When a cabinet door shuts, this piece must drop over the end of the breaker's shaft, turn a handle lever that is up to 20° off into line, and then pass 11.25 N·m between them. Measured from the door's outer face, the 8 mm square shaft ends at 17 mm with a 4 x 20 mm cross pin centred at 10.5 mm; a padlock catch slides below 5 mm, rails support the piece at 7 mm, two fixed 6 mm pegs at 20 mm radius must limit it to 112° of turn, and a sprung 5 mm ball, 27 mm from the axis, has to hold it at OFF. At OFF the pin lies along the rails, which stand 33.6 mm apart; the pegs are square to it, and the ball is 45° clockwise from it, seen from outside. The turn runs clockwise from 15° before OFF to 97° past it. The cover round it is 64 mm square inside and 26 mm high, with an 18.6 mm hole through which the lever's hub, 18 mm across, comes down to 25.5 mm to be driven; yearly need 3,000, indoor use.

The pin does the driving, so the socket is made for it: a slot under 5 mm wide for the 4 mm pin, inside a looser square that leaves about 1 mm round the shaft. That lets the shaft sit slightly off centre. At full torque each end of the pin presses with 11.25 / 0.020 = 562 N, hence metal with 3 mm walls. Zinc die casting forms socket, flange and spigot in one piece; the draft is 1.8° in the socket and 1° on the spigot.

The mouth is a funnel 12 mm wide and 4.5 mm deep. A pin 20° off needs 10 sin 20° + 2 cos 20° = 5.3 mm to each side, and 6 mm is there.

The flange is 60 mm across, 2 mm clear of the cover. Its two arc slots end on the pegs, and a dimple takes the ball at OFF. On top, a 10 mm square spigot, 12 mm high, drives the lever. The hole through it lets the lever's screw go in from inside.

CAD program (CadQuery, mm):

```python
"""Coupling. It takes the cross pin below and the lever above. A ball holds it at OFF; its two slots end on the pegs."""

from math import cos, degrees, radians, sin
import cadquery as cq

SKIN = 3
HANDLE_H = 29
HANDLE_NECK = HANDLE_H - SKIN
CATCH_T = 2
DISC_R, DISC_Z, FUNNEL = 30, 7, 4.5  # the coupling's flange, and the depth of its mouth
COUPLING_TOP, SPIGOT, SPIGOT_H, PEG_R, PEG_D = HANDLE_NECK - 0.5, 10, 12, 20, 6
DIMPLE_R = 2.1
DETENT = (19, 19)
QUARTER, RESET, LOST = 90, 8, 2  # degrees from OFF to ON, from OFF back to RESET, and of play at the cross pin
SPARE = 5  # spare degrees of the lever's turn past ON and past RESET
SOCKET = [(11, 11, 1.5), (5, 24, 1)]  # for the shaft and its cross pin, in the coupling
PLAY = 0.3


def level(z):
    return cq.Workplane("XY", origin=(0, 0, z))


def polar(radius, angle):
    return radius * cos(radians(angle)), radius * sin(radians(angle))


def rounded(wide, long, corner):
    return cq.Sketch().rect(wide, long).vertices().fillet(corner)


ease, mouth = degrees(PLAY / PEG_R), SKIN + CATCH_T + PLAY

start = ease - RESET - LOST - SPARE
end = start + QUARTER + RESET + 2 * (LOST + SPARE - ease)
middle = (start + end) / 2
inner, outer = PEG_R - PEG_D / 2 - PLAY, PEG_R + PEG_D / 2 + PLAY
slot = (
    level(DISC_Z)
    .moveTo(*polar(outer, start))
    .threePointArc(polar(outer, middle), polar(outer, end))
    .tangentArcPoint(polar(inner, end), relative=False)
    .threePointArc(polar(inner, middle), polar(inner, start))
    .tangentArcPoint(polar(outer, start), relative=False)
    .close()
    .extrude(SKIN)
)

p = level(DISC_Z).circle(DISC_R).extrude(SKIN)
for turn in (0, 180):
    p = p.cut(slot.rotate((0, 0, 0), (0, 0, 1), turn))
p = p.union(cq.Solid.makeCone(14.8, 15, DISC_Z - mouth, pnt=(0, 0, mouth)))

for wide, long, corner in SOCKET:
    shape = rounded(wide + 2 * SKIN, long + 2 * SKIN, corner + SKIN)
    p = p.union(level(DISC_Z).placeSketch(shape).extrude(COUPLING_TOP - DISC_Z, taper=1.8))
for wide, long, corner in SOCKET:
    shape = rounded(wide, long, corner)
    p = p.cut(level(mouth).placeSketch(shape).extrude(COUPLING_TOP - mouth - SKIN, taper=1.8))

# the funnel turns a lever that is 20 degrees off into line
funnel = (
    level(mouth)
    .placeSketch(
        rounded(12, 25, 1),
        rounded(4.4, 23.6, 1).moved(cq.Location(cq.Vector(0, 0, FUNNEL))),
    )
    .loft()
)
p = p.cut(funnel)

p = p.union(level(COUPLING_TOP).placeSketch(rounded(SPIGOT, SPIGOT, 1)).extrude(SPIGOT_H, taper=1))
# the lever's screw goes in from inside
p = p.cut(cq.Solid.makeCone(2.5, 2.1, SPIGOT_H + SKIN, pnt=(0, 0, COUPLING_TOP - SKIN)))
p = p.cut(cq.Solid.makeCone(DIMPLE_R - 1.3, DIMPLE_R, 1.3, pnt=(*DETENT, DISC_Z + SKIN - 1.3)))

result = p
```
